An oil tank stands on a cast flange, and the joint between them must stay tight outdoors. Positions are from the centre of the outline.

- Both faces: aluminium, 195 × 254 mm, corner radius 12.5 mm.
- Tank opening: a cross made of 181 × 184 and 127 × 240 mm.
- Four M10 screws at (±85, ±114.5), each inside a steel ring 17 mm across and 1.2 mm thick. The rings set the gap.
- Two 6 mm dowels at (72, 101) and (−72, −101).
- Mineral hydraulic oil, about 80 °C, up to 0.65 bar.
- It is replaced whenever the tank comes off; 1,500 a year for new units.

Steel rings fix the gap at 1.2 mm, so the sheet's thickness alone sets the squeeze. At 1.5 mm it is pressed by 0.3 mm, or 20%, however hard the screws are tightened. NBR stands mineral oil at this temperature.

The outline follows the castings. The opening is 1 mm smaller than the tank's all round, so the 8 mm band covers the full 7 mm wall even if the sheet lies slightly off. Its corners are rounded by 4 mm against tearing.

The screw holes are 17 mm, to take the steel rings, and leave 4 mm of rubber to the outer edge. The dowel holes are 6.5 mm, so the dowels hold the sheet in place while the tank is lowered.

A flat shape like this is cut in one stroke on a steel-rule die, which is cheap at this volume.

The model, in build123d:

```python
"""Joint gasket. The origin lies 30 mm from the centre of the outline, toward -Y."""

from build123d import *

WALL = 8
HALF_WIDTH, FRONT, BACK, CORNER_R = 97.5, 157, 97, 12.5  # the joint outline, from the origin
BOLT_X = HALF_WIDTH - CORNER_R
BOLTS = [(side * BOLT_X, y) for side, y in ((1, FRONT - CORNER_R), (-1, FRONT - CORNER_R), (-1, CORNER_R - BACK), (1, CORNER_R - BACK))]
DOWELS = [(72, 131), (-72, -71)]
DOWEL_D = 6
GASKET_T = 1.5
GASKET_STOP_D = 17
NOTCH_W, NOTCH_DEPTH, EDGE_R = 27, 28, 4


def joint_outline(z=0, inset=0):
    with BuildSketch() as outline:
        with Locations((0, (FRONT - BACK) / 2)):
            RectangleRounded(2 * (HALF_WIDTH - inset), FRONT + BACK - 2 * inset, CORNER_R - inset)
    return Pos(0, 0, z) * outline.sketch


width, depth = 2 * (HALF_WIDTH - WALL), FRONT + BACK - 2 * WALL
with BuildPart() as gasket:
    with BuildSketch():
        add(joint_outline())
        with BuildSketch(mode=Mode.SUBTRACT) as opening:
            with Locations((0, (FRONT - BACK) / 2)):
                Rectangle(width, depth - 2 * NOTCH_DEPTH)
                Rectangle(width - 2 * NOTCH_W, depth)
            fillet(opening.vertices(), EDGE_R)
        with Locations(*BOLTS):
            Circle(GASKET_STOP_D / 2, mode=Mode.SUBTRACT)
        with Locations(*DOWELS):
            Circle(DOWEL_D / 2 + 0.25, mode=Mode.SUBTRACT)
    extrude(amount=GASKET_T)

result = gasket.part
```
